Design the lead that carries a Pirani filament in vacuum and brings its current out to a circuit board; two go into each gauge, 6,000 a year. All positions are from the vacuum face of the metal header it passes through. An alumina bead with a 1.2 mm bore insulates it there and offers a flat seat of 4 mm diameter, 3.5 mm behind that face on the air side, where the lead must seal by furnace brazing under its own weight. The filament, a 0.3 mm coil of fine tungsten wire, is spot welded across the leads 3.5 mm ahead of the face. The board lies from 8 to 9.6 mm behind it and has 1.3 mm holes for soldering. Current is some tens of milliamperes; bake-out reaches 140 °C.

One piece has to be brazed to alumina, spot welded and soldered. Kovar wire follows the ceramic's expansion, and nickel plating suits all three joints.

The wire is 1 mm thick, which leaves 0.1 mm a side in the bead. It is 15 mm long: 4.5 mm stands ahead of the header's face, so the coil is welded 1 mm from the tip, and the rear end comes 0.9 mm through the board for its solder joint.

The seal is a flange of 2.2 mm diameter and 0.3 mm thickness, 8 mm from the vacuum end. It rests on the bead and sets the height without a jig. Turning it would waste most of a 2.2 mm bar. Heading gathers only 1.45 mm of wire into the flange, well under 2.5 diameters, so one blow does it without buckling. Both ends have 0.2 mm chamfers for threading in.

The part in build123d (millimetres):

```python
"""Post. Its flange seats and seals on the bead's head.

z = 0 is the post's vacuum end, 4.5 ahead of the header's vacuum face; +z points to the air side.
HEADER_AT and POST_AT are distances behind the front face of the gauge.
"""

from build123d import *

HEADER_AT = 40.5
WIRE_EDGE = 0.2
BEAD_L = 3.5
POST_D, POST_L, POST_AT, POST_FLANGE, POST_FLANGE_T = 1, 15, 36, 2.2, 0.3
POST_SEAT = HEADER_AT + BEAD_L - POST_AT
ON_BASE = (Align.CENTER, Align.CENTER, Align.MIN)


def ring(outside, bore, length, edge=0):
    with BuildPart() as part:
        Cylinder(outside / 2, length, align=ON_BASE)
        if bore:
            Hole(bore / 2)
        if edge:
            chamfer(part.edges().filter_by(GeomType.CIRCLE), edge)
    return part.part


with BuildPart() as post:
    add(ring(POST_D, 0, POST_L, WIRE_EDGE))
    with Locations((0, 0, POST_SEAT)):
        Cylinder(POST_FLANGE / 2, POST_FLANGE_T, align=ON_BASE)

result = post.part
```
